Closes the back of a motor over its position sensor, IP54. Zero is the rear shield's flat face; a 0.5 mm gasket lies on it. The shield has a 110 mm recess 2 mm deep, and M5 threads at (54, 41) and every quarter turn from there. A turning shaft end stands 22 mm proud. Round it is a fixed body, 52 mm wide and 15 mm high, with a cable beside it. Sunk bolt heads at (±45.5, ±45.5) need covering. Air slots in the shield begin 61.8 mm from the axis and must stay open; a band 35 mm wide along each diagonal is free of them. A blower may be added later on four M5 screws at (41, 54) and every quarter turn. 2,000 a year.

The slots decide the outline: a 121 mm disc ends just inside them, and four lugs 34 mm wide run out between them on the diagonals. The lugs cover the bolt heads and carry both sets of holes: 5.5 mm with sunk seats for the cover's own screws, and M5 threads for a blower. They are 9.5 mm thick to give those threads depth.

Thin walls with lugs, cap and spigot in one piece suit die casting in A380; only the holes are drilled and tapped afterwards.

The cap is an octagon 91 mm across and 25.5 mm high with 3 mm walls. Inside, its roof stands 23 mm above the shield with the gasket counted, 1 mm clear of the shaft end. Its sides lean by 6° so that it leaves the die easily. A 2 mm spigot centres the cover in the recess.

The part in FreeCAD (millimetres):

```python
"""Rear cover; z = 0 is its seat on the gasket, 0.5 above the shield's flat face."""

import math
import FreeCAD as App
import Part
from FreeCAD import Vector

CLEAR = {3: 3.4, 4: 4.5, 5: 5.5, 6: 6.6, 8: 9, 10: 11}
BLEND = 0.6
LUG_W, LUG_OUT, LUG_H, LUG_R = 34, 77, 9.5, 3
LUG_HOLE = (41, 54)  # each lug has a screw on one side of the diagonal and a blower hole on the other
LUG_SINK, LUG_SPOT = (11.5, 3.5), (13, 0.8)
COVER_D, COVER_T, COVER_WALL = 121, 4, 3
COVER_PILOT, COVER_RECESS = 110, 2
CAP, CAP_FLAT, CAP_H, CAP_DRAFT, CAP_R = 91, 59, 25.5, 6, 1.5


def octagon(across, flat, radius):
    """The centres of the corner arcs of a rounded octagon, counterclockwise."""
    a = across / 2 - radius
    b = flat / 2 - radius * math.tan(math.radians(22.5))
    return [(a, -b), (a, b), (b, a), (-b, a), (-a, b), (-a, -b), (-b, -a), (b, -a)]


def outline(centres, radius, z):
    """A closed wire of arcs about the centres, joined by tangent lines."""
    points = [Vector(x, y, z) for x, y in centres]
    count = len(points)
    normals = []
    for i in range(count):
        along = points[(i + 1) % count] - points[i]
        normals.append(Vector(along.y, -along.x, 0).normalize())
    edges = []
    for i in range(count):
        middle = (normals[i - 1] + normals[i]).normalize()
        start = points[i] + normals[i - 1] * radius
        end = points[i] + normals[i] * radius
        following = points[(i + 1) % count] + normals[i] * radius
        edges.append(Part.Arc(start, points[i] + middle * radius, end).toShape())
        edges.append(Part.LineSegment(end, following).toShape())
    return Part.Wire(edges)


def inside_edges(part):
    """The edges at which two faces meet in a sharp inside corner."""
    found = []
    for edge in part.Edges:
        faces = part.ancestorsOfType(edge, Part.Face)
        if len(faces) != 2:
            continue
        point = edge.valueAt((edge.FirstParameter + edge.LastParameter) / 2)
        n1, n2 = [face.normalAt(*face.Surface.parameter(point)) for face in faces]
        # stepping out of one face and into the other stays in the material only at an inside corner
        if n1.cross(n2).Length > 0.4 and part.isInside(point + (n1 - n2) * 0.05, 1e-6, False):
            found.append(edge)
    return found


def pinwheel(x, y):
    return [(x, y), (-y, x), (-x, -y), (y, -x)]


def round_top(shape, height, radius):
    return shape.makeFillet(radius, [e for e in shape.Edges if e.CenterOfMass.z > height - 0.001])


def drafted(centres, corner, depth, angle, radius):
    """Drafted boss or pocket: it narrows toward an end whose edge is rounded."""
    inset = depth * math.tan(math.radians(angle))
    shape = Part.makeLoft([outline(centres, corner, 0), outline(centres, corner - inset, depth)], True, True)
    return round_top(shape, depth, radius)


COVER_SCREWS, BLOWER_HOLES = pinwheel(*LUG_HOLE[::-1]), pinwheel(*LUG_HOLE)


def rear_cover_casting():
    disc = round_top(Part.makeCone(COVER_D / 2, COVER_D / 2 - 0.12, COVER_T), COVER_T, 1)

    x, y = LUG_OUT - LUG_R, LUG_W / 2 - LUG_R
    lug = drafted([(x, -y), (x, y), (-x, y), (-x, -y)], LUG_R, LUG_H, 3, 1)
    lugs = [lug.rotated(Vector(0, 0, 0), Vector(0, 0, 1), turn) for turn in (45, -45)]

    cap = drafted(octagon(CAP, CAP_FLAT, 5), 5, CAP_H, CAP_DRAFT, CAP_R)

    base = Vector(0, 0, -COVER_RECESS)
    pilot = Part.makeCone(COVER_PILOT / 2 - 0.25, COVER_PILOT / 2 - 0.1, COVER_RECESS, base)
    recess = Part.makeCone(COVER_PILOT / 2 - 2.5, COVER_PILOT / 2 - 2.8, COVER_RECESS, base)
    casting = disc.multiFuse(lugs + [cap, pilot.cut(recess)]).removeSplitter()

    inner = octagon(CAP - 2 * COVER_WALL, CAP_FLAT - COVER_WALL, 5)
    casting = casting.cut(drafted(inner, 5, CAP_H - COVER_WALL, CAP_DRAFT, CAP_R))

    for places, (d, depth) in ((COVER_SCREWS, LUG_SINK), (BLOWER_HOLES, LUG_SPOT)):
        for x, y in places:
            casting = casting.cut(Part.makeCone(d / 2 - depth / 10, d / 2, depth, Vector(x, y, LUG_H - depth)))

    casting = casting.removeSplitter().Solids[0]
    return casting.makeFillet(BLEND, inside_edges(casting))


cover = rear_cover_casting()
for places, radius in ((COVER_SCREWS, CLEAR[5] / 2), (BLOWER_HOLES, 5 / 2)):
    for x, y in places:
        cover = cover.cut(Part.makeCylinder(radius, LUG_H + 2, Vector(x, y, -1)))

result = cover
Part.show(result)
```
